On a drone's rear deck a satellite receiver with compass, 44 mm across and 12 mm high, needs a holder with a clear view of the sky and no magnetic metal. The holder is glued into a 76.2 mm round hole in the foam fuselage and may stand up to 28 mm high. A round 56 mm lid closes it by a sixth of a turn. The lid has three hooks, each 8 mm wide, on a 51.6 mm circle; they reach 12.2 mm below its underside, with 0.7 mm barbs facing up at 8.2 mm. The lid must stop positively and not shake loose. The receiver's lead leaves through the floor, 18 mm ahead of the middle. Dew and showers occur; we need 200 a year.

PA12, powder printed, is transparent to the receiver and non-magnetic. At 200 a year it also gives the undercut bayonet without a collapsing mould core.

The cup is 76 mm across, which leaves 0.1 mm all round for glue, and 25 mm high with 1.2 mm walls. Its 52 mm mouth passes the 44 mm receiver and lets the loose powder out.

A collar hangs 8 mm down inside the mouth, and the lid's barbs catch under its lower edge. Three grooves, 9.5 mm wide, let the 8 mm hooks down; 60° further on they meet walls that stop the turn. Small round bumps under the collar hold the lid against vibration. The receiver's top is 13.2 mm above the base, and the hooks pass outside it. A 10 mm hole in the floor takes the lead.

CAD program (CadQuery, mm):

```python
"""Receiver housing."""

import cadquery as cq

PLAY = 0.2  # the least clearance of printed and cut pieces
SHELL = 1.2  # wall of the printed pieces
GNSS_D = 76
GNSS_Z = (165, 190)
GNSS_MOUTH = 52
GNSS_NECK = 8
HOOK_W = 8
HOOK_AT = 90
HOOK_STOP = (4, 3)
GNSS_MODULE = (44, 12)


def turned(outline):
    """A solid of revolution about z from its corners (radius, z)."""
    return cq.Workplane("XZ").polyline(outline).close().revolve(360, (0, 0, 0), (0, 1, 0))


r, mouth, high = GNSS_D / 2, GNSS_MOUTH / 2, GNSS_Z[1] - GNSS_Z[0]
ledge = high - GNSS_NECK
housing = turned([(0, 0), (r, 0), (r, high - 3), (r - 3, high), (mouth + 0.5, high), (mouth, high - 0.5), (mouth, ledge), (mouth + 2.5, ledge), (mouth + 2.5, high - 2),
                  (r - 3.5, high - 2), (r - SHELL, high - 4), (r - SHELL, SHELL), (0, SHELL)])

# a sixth of a turn frees the lid's hooks here
gaps = (
    cq.Workplane("XY", origin=(0, 0, high))
    .polarArray(mouth - 1, HOOK_AT + 60, 360, 3)
    .rect(4, HOOK_W + 1.5)
    .extrude(-GNSS_NECK)
)
housing = housing.cut(gaps)

# detents
detents = (
    cq.Workplane("XY", origin=(0, 0, ledge))
    .polarArray(mouth + 1.2, HOOK_AT + 12, 360, 3)
    .circle(1)
    .extrude(-2)
)
housing = housing.union(detents)

# the hooks end against these walls
stop = (
    cq.Workplane("XY", origin=(mouth + 0.2, -(HOOK_W + HOOK_STOP[1]) / 2 - 2 * PLAY, high - 1))
    .rect(*HOOK_STOP)
    .extrude(-(GNSS_NECK + 3))
)
for i in range(3):
    housing = housing.union(stop.rotate((0, 0, 0), (0, 0, 1), HOOK_AT + 120 * i))

# lead hole
lead = cq.Workplane("XY", origin=(0, -GNSS_MODULE[0] / 2 + 4, 0)).circle(10 / 2).extrude(SHELL)
housing = housing.cut(lead)

result = housing
```
